This hub joins a rubber tyre to the gearmotor of a small robot car. Datum: the shaft's tip, flush with the hub's outer face; depths run inboard.

- Shaft: 3 mm (+0/-0.05), flat at 2.5 mm from the tip to 8.4 mm deep. A 3.9 mm bush ends at 8.7 mm. The 12 x 10 mm gearbox starts at 9.3 mm.
- Tyre: moulded bore 26.1 mm on a seat 10.8 mm wide, with a middle rib 24.1 mm inside and 4 mm wide. It has two opposite notches, 3 mm wide, out to 26.7 mm. It should stretch by 0.9 mm on diameter.
- Loads: 2.4 N radial, 0.056 N m.
- It goes on and off by hand, without a screw.
- A sensor on the inboard side needs at least ten marks a turn.
- 6,000 a year, indoors.

Stretching the tyre by 0.9 mm sets the drum at 27 mm and its well at 25 mm. Two keys in the well drive the tyre.

The boss is 8.4 mm long: it stops at the end of the shaft's flat, 0.3 mm short of the bush. At 0.056 N m the flat sees a peak of about 17 MPa, which ABS bears.

To grip a shaft that varies by 0.05 mm, the bore is 3.04 mm with two short crush ribs that stand 0.12 mm into the shaft's circle. A slit through boss and web, out to 7 mm from the centre, lets the bore spring. The push-on force is to be tested.

The drum is open inboard and clears the gearbox corners by over 3 mm. Its end carries twelve teeth for the sensor. A 1.8 mm web and six ribs tie boss and drum together. It is injection moulded, and side slides form the well.

CAD program (build123d, mm):

```python
"""Wheel hub."""

from math import radians, sqrt, tan
from build123d import *

shaft_d, shaft_flat, shaft_l = 3, 2.5, 9.3
flat_from = 0.9
hub_d = 27
hub_w, hub_web, hub_wall = 10.8, 1.8, 2.4
hub_edge_r, dish_d, dish_depth, dish_r = 1, 22, 0.4, 1
drive_key_span, drive_key_w = 26.7, 3  # two keys cross the well and drive the tyre
boss_d = 7.4
bore_play, bore_corner_r = 0.04, 0.4  # the bore is this much over the 3 mm D shaft, and relieved at the ends of its flat
grip_bite, grip_l, grip_angle = 0.12, 0.5, 30  # two crush ribs beside the slit press the shaft on the flat
slit_w, slit_l = 0.7, 7
well_d, well_w = 25, 4  # a rib of the tyre lies in this well
rib_count, rib_t, rib_l = 6, 1.1, 7
tooth_count, tooth_gap, tooth_l = 12, 3.4, 2.5  # for a reflective encoder
tyre_stretch = 0.9  # the tyre's bore and rib are moulded this much under the drum and the well
draft = 0.6
lead_in, root_r = 0.3, 0.5
crush_rib_d = 0.5
boss_l = shaft_l - flat_from  # the hub stops on the end of the shaft's flat, clear of the bush
slope = tan(radians(draft))


def crush_rib(length):
    """A fine rib along z with a ramp at each end. It lies mostly inside its wall, and flattens to suit the mating piece."""
    with BuildPart() as rib:
        with BuildSketch(Plane.XZ):
            Polygon((0, -length / 2 - crush_rib_d), (crush_rib_d / 2, -length / 2), (crush_rib_d / 2, length / 2), (0, length / 2 + crush_rib_d), align=None)
        revolve(axis=Axis.Z)
    return rib.part


def bore_section():
    """The bore for the N20's 3 mm D shaft, its flat toward +y."""
    flat = shaft_flat - shaft_d / 2
    with BuildSketch() as section:
        Circle((shaft_d + bore_play) / 2)
        with Locations((0, flat - bore_corner_r)):
            Rectangle(2 * shaft_d, shaft_d, align=(Align.CENTER, Align.MIN), mode=Mode.SUBTRACT)
            SlotCenterToCenter(2 * sqrt(shaft_d ** 2 / 4 - flat ** 2), 2 * bore_corner_r)
    return section.sketch


def drive_keys():
    with BuildSketch() as keys:
        Rectangle(drive_key_span, drive_key_w)
        Circle(well_d / 2 - tyre_stretch, mode=Mode.SUBTRACT)
    return keys.sketch


rim, inside, boss = hub_d / 2, hub_d / 2 - hub_wall, boss_d / 2
seat = (hub_w - well_w) / 2
web = dish_depth + hub_web
full = hub_w + tooth_l
with BuildPart() as rib:
    with BuildSketch(Plane.YX.offset(web)):
        with Locations((0, (boss + inside) / 2)):
            Rectangle(rib_t, inside - boss + rib_t)
    extrude(amount=rib_l - web, taper=draft)
with BuildPart() as hub:
    # dished face, boss, and the drum with its well
    with BuildSketch(Plane.XZ) as section:
        Polygon((0, 0), (0, -boss_l), (boss - boss_l * slope, -boss_l), (boss, -web), (inside - full * slope, -web), (inside, -full),
                (rim - tooth_l * slope, -full), (rim, -hub_w), (rim, -seat - well_w), (well_d / 2, -seat - well_w), (well_d / 2, -seat), (rim, -seat),
                (rim, 0), (dish_d / 2 + 2 * dish_depth, 0), (dish_d / 2, -dish_depth), (boss, -dish_depth), (boss - dish_depth / 2, 0), align=None)
        fillet(section.vertices().group_by(Axis.Y)[-1].sort_by(Axis.X)[-1], hub_edge_r)
        fillet([v for v in section.vertices() if v.Y > -2 * dish_depth and abs(v.X - dish_d / 2) < 3 * dish_depth], dish_r)
        roots = [v for v in section.vertices() if abs(v.Y + web) < 0.01 or (v.Y < -web and abs(v.X - well_d / 2) < 0.01)]
        fillet(roots, root_r)
    revolve(axis=Axis.Z)
    extrude(Plane.XY.offset(-seat) * drive_keys(), amount=-well_w)
    # gaps between the encoder teeth
    with BuildSketch(Plane.XY.offset(-hub_w)):
        with PolarLocations(rim - hub_wall / 2, tooth_count):
            Rectangle(2 * hub_wall, tooth_gap)
    extrude(amount=-tooth_l, mode=Mode.SUBTRACT)
    with PolarLocations(0, rib_count):
        add(rib.part)
    # D bore with its lead-in and crush ribs, and the round-ended slit that lets it spring on the shaft
    extrude(bore_section(), amount=-boss_l, mode=Mode.SUBTRACT)
    extrude(Plane.XY.offset(-boss_l) * offset(bore_section(), lead_in, mode=Mode.PRIVATE), amount=lead_in, taper=45, mode=Mode.SUBTRACT)
    with Locations((0, 0, -boss_l / 2)):
        with PolarLocations((shaft_d + crush_rib_d) / 2 - grip_bite, 2, -90 - grip_angle, 2 * grip_angle, endpoint=True):
            add(crush_rib(grip_l))
    with BuildSketch(Plane.XY.offset(-boss_l)):
        with Locations((0, -slit_l / 2)):
            SlotOverall(slit_l, slit_w + 2 * boss_l * slope, rotation=90)
    extrude(amount=boss_l, taper=draft, mode=Mode.SUBTRACT)

result = hub.part
```
